- Carries an upright 6 kW motor behind a mill and slides to tension its belt. Yearly need: 150.
- Datum: rotor axis, x right, y rearward; heights from the top of the mill's bottom plate.
- Motor: frame IEC 132S, shaft down, axis at x = 40. Foot holes at x = -68 and 148, heights -54 and 86. Foot face at y = 274, moving 30 mm each way; axis 132 mm behind it.
- Four fixed M16 jack screws along y, at x = ±240, heights 35 and 115.
- Room: a bay 532 mm wide that begins at y = 229; the fan casing below reaches up to height -81.
- Loads: belt pull of 900 N toward the rotor at height -201; motor and pulley 45 kg; motor torque up to 49 N m.
- Nuts for the motor's feet, on the side facing the mill, would be hard to hold.

The belt pulls far below the jack screws, so the plate is mainly twisted. About the screws' mid-height of 75 mm, the belt gives 900 x 0.276 = 248 N m, and the motor's overhang adds 45 x 9.81 x 0.132 = 58 N m. The nearer pair of screws takes 280/480 of the sum, or 179 N m. Through their two holes 175 mm of plate is left: 3 x 179,000 / (175 x 10²) = 31 MPa. That is low for S235.

The 10 mm thickness also gives the M10 foot bolts one diameter of thread, so the feet need no nuts on the mill's side. With the belt slackened, the plate's front still stays 5 mm behind the bay's edge.

The plate is 520 mm wide, which leaves 6 mm at each side of the bay. Its 210 mm height takes in the lowest foot hole and the highest jack screw, with their centres about 20 mm from its edges.

It is laser-cut, then drilled and tapped. The jack holes are 17.5 mm, so the plate slides freely until nuts on both faces lock it.

CAD program (build123d, mm):

```python
"""Motor plate, drawn with z from the floor, which is 465 (BED_Z) more than the brief's heights, and with its foot face at y = 0, which is the brief's y = 274."""

from build123d import *

BED_Z = 465
CHAMBER_H = 150
PLATE_CORNER = 10
MOTOR_POSTS = [(-240, 192), (240, 192)]
MOTOR_AT = (40, 406)
MOTOR_Z = 322
MOTOR_FEET = (216, 140)
MOTOR_C = 89
MOTOR_PLATE, MOTOR_PLATE_T, MOTOR_PLATE_Z, JACK_PITCH, JACK_HOLE = (520, 210), 10, 392, 80, 17.5  # four jack screws slacken the belt by 30, or take it up by 30
SIDES = (-1, 1)
M10 = 10
CUT = Mode.SUBTRACT


def grid(dx, dy, x=0, y=0):
    return [(x + i * dx / 2, y + j * dy / 2) for i in SIDES for j in SIDES]


MOTOR_BOLTS = [(MOTOR_AT[0] + x, MOTOR_Z + MOTOR_C + MOTOR_FEET[1] / 2 + z) for x, z in grid(*MOTOR_FEET)]

with BuildPart() as piece:
    with BuildSketch(Plane.XZ):
        with Locations((0, MOTOR_PLATE_Z)):
            RectangleRounded(*MOTOR_PLATE, PLATE_CORNER, align=(Align.CENTER, Align.MIN))
        with Locations(*MOTOR_BOLTS):
            Circle(M10 / 2, mode=CUT)
        with Locations(*grid(2 * MOTOR_POSTS[1][0], JACK_PITCH, y=BED_Z + CHAMBER_H / 2)):
            Circle(JACK_HOLE / 2, mode=CUT)
    extrude(amount=MOTOR_PLATE_T)

result = piece.part
```
